The floor and sides of the plinth under a bench-top laboratory machine of about 95 kg. Datum: middle of the footprint, bench at z = 0.

- Six rubber feet with M8 studs carry the machine at x = -436, 0 and 436, y = -265 and 275.5. The floor's underside lies at z = 26.
- Two cross channels, 910 long and 42 deep, stand on the floor along its front and rear edges, over the feet. They carry a deck 926 wide whose top is at z = 118.
- A front panel closes the plinth at y = -288 and a rear panel at y = 298.5. Both are 930 wide with R8 lower corners, and the sides must be flush with them.
- Belts under the deck, at x = 76 and 416 from y = -135 to 230, and a motor at x = -40 to 20, must be reached from below.
- An earth connection is needed.
- Indoor use with occasional acid drips; 60 a year.

The machine's weight goes from the cross channels straight into the feet, so this piece only has to tie them together and close the plinth. 1.52 mm DC01 sheet is enough, laser-cut with two bends. The channels are spot-welded in first, and all is powder-coated together, so the coating also covers the joints.

The sides stand up to z = 118 and hide the deck's edge, with 0.5 mm of play beside it. Their bends have an outer radius of 8 mm, to run on from the corners of front and rear panel.

An opening of 680 × 474 mm gives access to belts and motor. It stays 56 mm from the front and rear edges, which leaves whole strips of floor under the channels. Eight M4 press nuts round it hold a cover, since 1.52 mm of steel would give an M4 screw only two threads. A pressed stud at the left rear takes the earth wire. The stud, the floor under its wire's lug and the threads of the nuts are masked before coating, since powder would insulate the earth and clog the threads.

The part in build123d (millimetres):

```python
"""Base pan. The plinth's floor and sides; the shuttle's belts are reached through its opening."""

from typing import NamedTuple
from build123d import *

UP, DOWN, RIGHT, LEFT, AFT, FORE = (0, 0, 1), (0, 0, -1), (1, 0, 0), (-1, 0, 0), (0, 1, 0), (0, -1, 0)
SIDES = (-1, 1)
HALF_WIDTH = 465
HALF_DEPTH = 300
FOOT_H = 26
FOOT_PITCH = 436
FOOT_SET_IN = 23
DECK_Z, BAND_Z, ROOF_Z = 118, 512, 602  # top of the plinth, foot of the top band, roof
PLINTH_R = 8
FASCIA_T = 12
SHEET = 1.52
BEND_R = 2
FRONT, BACK = FASCIA_T - HALF_DEPTH, HALF_DEPTH - SHEET  # the carcass, between fascias and rear panel
PAN_FLOOR = FOOT_H + SHEET
CEILING = ROOF_Z - SHEET
SIDE_X = 462
HATCH_X, HATCH_Y, HATCH_LAP = (-250, 430), (-232, 242), 16  # the service opening in the floor
SERVICE_X, SERVICE_Z = (50, 415), (218, 480)  # the opening in the rear panel over board, fuses and drivers
BULKHEAD_Y = 230
BULKHEAD_T = 3.04
MID_Z = (DECK_Z + BAND_Z) / 2
CLEARANCE = {2.9: 3.4, 3: 3.4, 3.5: 4.5, 4: 4.5, 4.2: 4.8, 5: 5.5, 8: 9}
PRESS_NUT_HOLE = 5.4
STUD_HOLE = 4
BUTTON = "Button screw"


class Screws(NamedTuple):
    """A set of like screws: the way their shanks point, and where their heads bear."""
    kind: str
    d: float
    length: float
    way: tuple
    seats: list

    def at(self, place):
        """The same screws, seen from the frame in which their own lies at place."""
        way = (Location((0, 0, 0), place.orientation) * Pos(*self.way)).position
        return self._replace(way=tuple(way), seats=[tuple((place * Pos(*p)).position) for p in self.seats])


def facing(point, way, along=None):
    """The place at point whose z runs along way."""
    return Plane(point, x_dir=along, z_dir=way).location


def axis(place, way=UP):
    return (place * Pos(*way)).position - place.position


def block(x, y, z, mode=Mode.ADD):
    """A box between two values on each axis."""
    with Locations((sum(x) / 2, sum(y) / 2, sum(z) / 2)):
        Box(abs(x[1] - x[0]), abs(y[1] - y[0]), abs(z[1] - z[0]), mode=mode)


def boss(points, way, d, length, mode=Mode.ADD):
    with Locations(*[facing(p, way) for p in points]):
        Cylinder(d / 2, length, align=(Align.CENTER, Align.CENTER, Align.MIN), mode=mode)


def drill(points, way, d, depth):
    boss(points, way, d, depth, Mode.SUBTRACT)


def clear(*sets):
    for s in sets:
        drill(s.seats, s.way, CLEARANCE[s.d], s.length)


def nut_holes(*sets):
    """Holes for M4 self-clinching nuts."""
    for s in sets:
        drill(s.seats, s.way, PRESS_NUT_HOLE, s.length)


def stud_hole(place, t):
    """For a pressed stud that stands on the sheet along the z of place."""
    drill([place.position], axis(place, DOWN), STUD_HOLE, t)


def pad(plane, corners, depth, radius=0, mode=Mode.ADD):
    """An outline with rounded corners, extruded."""
    with BuildSketch(plane) as outline:
        Polygon(*corners, align=None)
        if radius:
            fillet(outline.vertices(), radius)
    extrude(outline.sketch, depth, dir=plane.z_dir, mode=mode)


def oblong(x, y):
    return [(x[0], y[0]), (x[1], y[0]), (x[1], y[1]), (x[0], y[1])]


def flange(start, end, out, up, reach, t, r=BEND_R):
    """An edge flange. start to end is the flat's edge, on the face that ends up inside the bend; the sheet runs on along
    out, turns toward up, and stands reach beyond that face."""
    with BuildSketch(Plane(start, x_dir=out, z_dir=Vector(out).cross(Vector(up)))) as section:
        with BuildLine():
            CenterArc((0, r), r, -90, 90)
            CenterArc((0, r), r + t, -90, 90)
            Polyline((r, r), (r, reach), (r + t, reach), (r + t, r))
            Line((0, 0), (0, -t))
        make_face()
    run = Vector(end) - Vector(start)
    extrude(section.sketch, run.length, dir=run.normalized())


def level(z):
    return Plane.XY.offset(z)


MEMBERS = [Pos(0, FRONT, 0), Pos(0, BACK, 0) * Rot(0, 0, 180)]
EARTH_STUDS = dict(base=facing((-300, 200, PAN_FLOOR), UP, RIGHT), hood=facing((200, 270, CEILING), DOWN, RIGHT), rear=facing((-45, BACK, 137), FORE, RIGHT),  # x along the lug
                   bulkhead=facing((-125, BULKHEAD_Y + BULKHEAD_T, 175), AFT, UP), service=facing((SERVICE_X[1] - 15, HALF_DEPTH, SERVICE_Z[0] + 45), FORE, LEFT),
                   **{side: facing((i * (SIDE_X - SHEET), 265, MID_Z), (-i, 0, 0), DOWN) for i, side in zip(SIDES, ("left", "right"))})
FEET = [(k * FOOT_PITCH, FOOT_SET_IN) for k in (-1, 0, 1)]
HATCH_SCREWS = Screws(BUTTON, 4, 6, UP, [(HATCH_X[0] - HATCH_LAP / 2 + k * (HATCH_X[1] - HATCH_X[0] + HATCH_LAP) / 3, y + j * HATCH_LAP / 2, FOOT_H - SHEET)
                                        for k in range(4) for j, y in zip(SIDES, HATCH_Y)])
MOUNT_SCREWS = Screws(BUTTON, 4, 10, DOWN, [(i * 50, j * 42, 5) for i in SIDES for j in SIDES])

r = PLINTH_R - SHEET
with BuildPart() as pan:
    block((PLINTH_R - HALF_WIDTH, HALF_WIDTH - PLINTH_R), (FRONT, BACK), (FOOT_H, PAN_FLOOR))
    for i in SIDES:
        x = i * (HALF_WIDTH - PLINTH_R)
        flange((x, FRONT, PAN_FLOOR), (x, BACK, PAN_FLOOR), (i, 0, 0), UP, DECK_Z - PAN_FLOOR, SHEET, r)
    drill([(place * Pos(x, y, FOOT_H)).position for place in MEMBERS for x, y in FEET], UP, CLEARANCE[8], SHEET)
    clear(MOUNT_SCREWS)
    pad(level(FOOT_H), oblong(HATCH_X, HATCH_Y), SHEET, 10, Mode.SUBTRACT)
    nut_holes(HATCH_SCREWS)
    stud_hole(EARTH_STUDS["base"], SHEET)

result = pan.part
```
